- Carries an air conditioner's electrical and refrigerant data on its painted steel front cover, readable for the unit's life.
- Datum: the cover's vertical centre line and the case's underside.
- To the left, rivet heads of an air grille reach x -11.
- To the right, a display window begins at x 88.5.
- Below, an oval label ends at height 566; the case ends at 750.
- A separate code label, 15 x 20, is stuck on at (78, 579) and gets replaced on its own.
- Wiped with cleaners; air up to 55 °C.

The data need one large field that a technician can read with the door open. Between the grille's rivets and the display window there is room for a label 66 mm wide and 132 mm high, with clear cover left on both sides. It starts 3 mm above the oval label.

I use 0.2 mm white polyester film with adhesive. It stands wiping and 55 °C, where paper would not. Die cutting gives the outline in one stroke, with a 2 mm radius on the three free corners so that they don't lift.

The code label would overlap the lower right corner, so that corner is cut away, 5 mm wide and 20.5 mm high. This leaves 0.5 mm round the code label, which can be peeled off without disturbing this one.

The model, in OpenSCAD:

```openscad
// Rating label.

$fn = 96;

FILM_T = 0.2;
// each label: [centre, size]; these heights count from 35 below the case's underside
// the model itself lies about the rating label's centre
RATING_LABEL = [[42, 670], [66, 132]];
CODE_LABEL = [[78, 614], [15, 20]];

module pad(length, width, t, radius = 1) {
    linear_extrude(t)
        offset(r = radius)
            square([length - 2 * radius, width - 2 * radius], center = true);
}

difference() {
    pad(RATING_LABEL[1][0], RATING_LABEL[1][1], FILM_T, 2);
    translate(CODE_LABEL[0] - RATING_LABEL[0])
        cube([CODE_LABEL[1][0] + 1, CODE_LABEL[1][1] + 1, 1], center = true);
}
```
